The port wing of a 165 g model aircraft needs its aileron. 40,000 are wanted a year.

Datum: the hinge line on the wing's upper face, at mid-length; x outboard, y aft, z up.
- The wing's cut-out is 150 mm long at mid-thickness and opens 2° toward both faces. The wing is 6.7 mm thick at the hinge and 3 mm at its trailing edge, 25 mm aft.
- Adhesive tape, 12 mm wide, bends along the hinge line on the upper face.
- It must swing 25° down and 27° up.
- A control horn stands underneath at x −50.5, y 9.8. Its foot is 6.4 × 7.4 mm and must sit level, 5.4 mm below the upper face. Its 2.6 × 3 mm spike goes through to a plate on top.
- The rod pushes with up to 4.8 N, 15.4 mm below the hinge.
- Mass: 1 g at most. Use is outdoors, with landings in grass.

The 1 g limit settles the material. The shape holds about 14 cm³, so solid ABS would weigh 15 g, while bead foam at 0.04 g/cm³ weighs 0.6 g. It is moulded as a separate piece, and the tape does the bending.

The upper face is flat for the tape. The section is 5.3 mm deep near the hinge. At the trailing edge it is 3 mm, which matches the wing and lets the beads fill. The front face starts 0.6 mm behind the hinge line and slopes back at 33° underneath, so it clears the wing at 25° down. The piece is 149 mm long, and its ends draw in by 2° for the mould.

Since the underside slopes, a small pad gives the horn a level seat at 5.4 mm. A 2.85 × 3.25 mm slot takes the spike. The stalled rod's 4.8 N × 15.4 mm = 74 N·mm then goes into the foam through foot and back plate, clamped from both sides.

CAD program (FreeCAD, mm):

```python
"""Port aileron. A piece of its own on hinge tape, since the mould can't form a thin web of foam."""

import math
import FreeCAD as App
import Part
from FreeCAD import Vector

FOAM_DRAFT = 2.0
CHORD = 107
AEROFOIL = [(0.02, 2, -1.8), (0.08, 4.3, -3), (0.18, 6.4, -3.7), (0.32, 7.6, -4), (0.46, 7.4, -3.7), (0.6, 6.2, -3.1)]
TRAILING_EDGE = 3.0  # the thinnest foam that fills
AILERON_FROM, AILERON_TO, AILERON_HINGE = 52, 201, 82
AILERON_LINK_X = 76
HINGE_GAP = 0.6
HINGE_BEVEL = 0.66
HORN_GRIP = 5.4
HORN_AFT = 9.8
SPIKE_WIDTH = 3
SPIKE_THICK = 2.6


def about(x, y, width, height):
    return x - width / 2, x + width / 2, y - height / 2, y + height / 2


def rectangle(x0, x1, y0, y1, z, radius=0):
    """A closed wire at height z, with rounded corners if there is a radius."""
    if not radius:
        corners = [(x0, y0), (x1, y0), (x1, y1), (x0, y1), (x0, y0)]
        return Part.makePolygon([Vector(x, y, z) for x, y in corners])
    edges = []
    centres = [
        (x1 - radius, y0 + radius, -90),
        (x1 - radius, y1 - radius, 0),
        (x0 + radius, y1 - radius, 90),
        (x0 + radius, y0 + radius, 180),
    ]
    arcs = []
    for x, y, start in centres:
        angles = [math.radians(start + turn) for turn in (0, 45, 90)]
        arcs.append([Vector(x + radius * math.cos(a), y + radius * math.sin(a), z) for a in angles])
    for i, arc in enumerate(arcs):
        edges.append(Part.LineSegment(arcs[i - 1][2], arc[0]).toShape())
        edges.append(Part.Arc(*arc).toShape())
    return Part.Wire(edges)


def block(outline, z0, z1, draft, radius=0):
    """A prism from z0 that narrows toward z1, upward or downward."""
    x0, x1, y0, y1 = outline
    inset = abs(z1 - z0) * math.tan(math.radians(draft))
    start = rectangle(x0, x1, y0, y1, z0, radius)
    end = rectangle(x0 + inset, x1 - inset, y0 + inset, y1 - inset, z1, radius - inset if radius else 0)
    return Part.makeLoft([start, end], True, True)


TOP_SLOPE = math.degrees(math.atan((AEROFOIL[-1][1] - TRAILING_EDGE / 2) / (CHORD * (1 - AEROFOIL[-1][0]))))
AILERON_LENGTH = AILERON_TO - AILERON_FROM


def flap(x0, x1, chord, thick):
    """A control surface behind its hinge line (the x axis), flat on top, bevelled underneath so that it can fold down."""
    low = TRAILING_EDGE + (thick - TRAILING_EDGE) * min(1, chord / 24)
    section = Part.makePolygon([
        Vector(x0, HINGE_GAP, 0),
        Vector(x0, chord, 0),
        Vector(x0, chord - 0.1, -TRAILING_EDGE),
        Vector(x0, HINGE_GAP + HINGE_BEVEL * low, -low),
        Vector(x0, HINGE_GAP, 0),
    ])
    return Part.Face(section).extrude(Vector(x1 - x0, 0, 0))


def flap_ends(x0, x1):
    """Draft on the two ends of a control surface."""
    return block((x0 + 0.01, x1 - 0.01, -5, 50), 0.1, -8, FOAM_DRAFT)


def horn_seat(x):
    """A level pad under a control surface for the horn's foot, and the slot for its spike."""
    pad = block(about(x, HORN_AFT + 0.4, 8, 9.6), -1.5, -HORN_GRIP, 8, 1.5)
    slot = block(about(x, HORN_AFT, SPIKE_THICK + 0.25, SPIKE_WIDTH + 0.25), 0.5, -HORN_GRIP - 0.5, 1)
    return pad, slot


AILERON_HORN_X = AILERON_LINK_X - (AILERON_FROM + AILERON_TO) / 2

chord = (CHORD - AILERON_HINGE) / math.cos(math.radians(TOP_SLOPE))
pad, slot = horn_seat(AILERON_HORN_X)
aileron = flap(-AILERON_LENGTH / 2, AILERON_LENGTH / 2, chord, HORN_GRIP - 0.1)
aileron = aileron.common(flap_ends(-AILERON_LENGTH / 2, AILERON_LENGTH / 2))
aileron = aileron.fuse(pad).removeSplitter()
aileron = aileron.cut(slot)

result = aileron
Part.show(result)
```
